A small 120 V motor has four coils wound in place round its stator's poles. This part keeps the wire off the iron at one end of the stack.

Sizes in mm, from the shaft's axis and the stack's end face:
- Pole necks are 15 wide, on the X and Y axes. One slot has corners at (20, 17.9), (26.5, 7.5), (32.7, 7.5) and (27.5, 27.5), mirrored about its 45° line; the back corner has a 27 radius. Four slots, 90° apart.
- Film liners, pushed in from outside, end 3 above the iron.
- Coil ends reach radius 31.9 and stand 15 above the liners' ends.
- Bare copper rings stand 4.5 high out to radius 24.2; the rotor turns inside them.
- Two 4.17 bolts pass at X = ±35.5.
- The winding needle enters each slot at 45° and needs a way 3 wide.
- Room: 80 diameter, 18.5 high.
- Up to 130 °C; must not feed a flame.
- 6,000 a year.

The shape has walls, openings and a floor in one piece, and 6,000 a year carry a mould. I choose glass-filled PBT of V0 grade for the heat and the flame rule.

The floor is 3 mm thick, so it ends level with the liners. Its openings repeat the slots, with a 0.5 mm chamfer on the outer side where the liners enter. The 49 mm bore clears the copper rings by 0.3 mm, and the 79 mm outside leaves 0.5 mm all round.

An inner wall, 1.3 mm thick at its foot and 15 mm high, keeps the turns off rings and rotor. It is cut at the four slot mouths by gaps for the needle, 3.06 mm wide at the floor's underside, just over the 3 it needs, which open upward to 4 mm at the top. Two fences, 12 mm wide, stand between radius 31.9 and 33.2, in front of the bolts; the floor has 4.5 mm holes for these. Walls and fences have 0.75° of draft.

The model, in CadQuery:

```python
"""End insulator."""

from math import radians, tan
import cadquery as cq

POLES = 4
NECK = 15
POLE_TIP = (20, 17.9)
SLOT_MOUTH = 3
SLOT_BACK = 27.5
HALF_SLOT = [POLE_TIP, (26.5, NECK / 2), (32.7, NECK / 2)]
SLOT, SLOT_RADII = [*HALF_SLOT, (SLOT_BACK, SLOT_BACK), *[(y, x) for x, y in HALF_SLOT[::-1]]], (1, 27)
SADDLE, INSULATOR_BORE, INSULATOR_D, FENCE_T, FENCE_W, DRAFT = 3, 49, 79, 1.3, 12, 0.75
LINER_LEAD = 0.5
COIL_IN, COIL_OUT, COIL_END = INSULATOR_BORE / 2 + FENCE_T, 31.9, 15
TAIL_R = (COIL_IN + COIL_OUT) / 2
STUD_X = 35.5
STUD_HOLE = 4.5


def slot_outline():
    corner, back = SLOT_RADII
    return (
        cq.Sketch()
        .polygon([*SLOT, SLOT[0]])
        .vertices("<X or <Y")
        .fillet(corner)
        .reset()
        .vertices(">(1,1,0)")
        .fillet(back)
        .reset()
    )


bore, top, lean = INSULATOR_BORE / 2, SADDLE + COIL_END, COIL_END * tan(radians(DRAFT))
slot = cq.Workplane("XY").placeSketch(slot_outline()).extrude(SADDLE)

# its inner wall keeps the turns off the shading rings and the rotor
insulator = (
    cq.Workplane("XZ")
    .polyline([
        (bore, 0), (INSULATOR_D / 2, 0), (INSULATOR_D / 2, SADDLE), (COIL_IN, SADDLE),
        (COIL_IN - lean, top), (bore + lean, top), (bore, SADDLE),
    ])
    .close()
    .revolve(360, (0, 0, 0), (0, 1, 0))
)
for i in range(POLES):
    insulator = insulator.cut(slot.rotate((0, 0, 0), (0, 0, 1), i * 360 / POLES))
insulator = insulator.cut(
    cq.Workplane("XY").pushPoints([(STUD_X, 0), (-STUD_X, 0)]).circle(STUD_HOLE / 2).extrude(SADDLE)
)

# the slots' edges on the saddle; the other edges at this height are full circles
insulator = (
    insulator.edges()
    .filter(lambda e: abs(e.Center().z - SADDLE) < 0.01 and not e.IsClosed())
    .chamfer(LINER_LEAD)
)

# ways for the winding needle
half_way_top = (SLOT_MOUTH + 1) / 2
half_way = half_way_top - top * tan(radians(1.5))
way = (
    cq.Workplane("XZ")
    .polyline([(-half_way, 0), (half_way, 0), (half_way_top, top), (-half_way_top, top)])
    .close()
    .extrude(TAIL_R, both=True)
)
for angle in (45, 135):
    insulator = insulator.cut(way.rotate((0, 0, 0), (0, 0, 1), angle))

# fences before the through bolts
fence_x = COIL_OUT + FENCE_T / 2
fences = (
    cq.Workplane("XY", origin=(0, 0, SADDLE))
    .pushPoints([(fence_x, 0), (-fence_x, 0)])
    .rect(FENCE_T, FENCE_W)
    .extrude(COIL_END, taper=DRAFT)
)

result = insulator.union(fences)
```
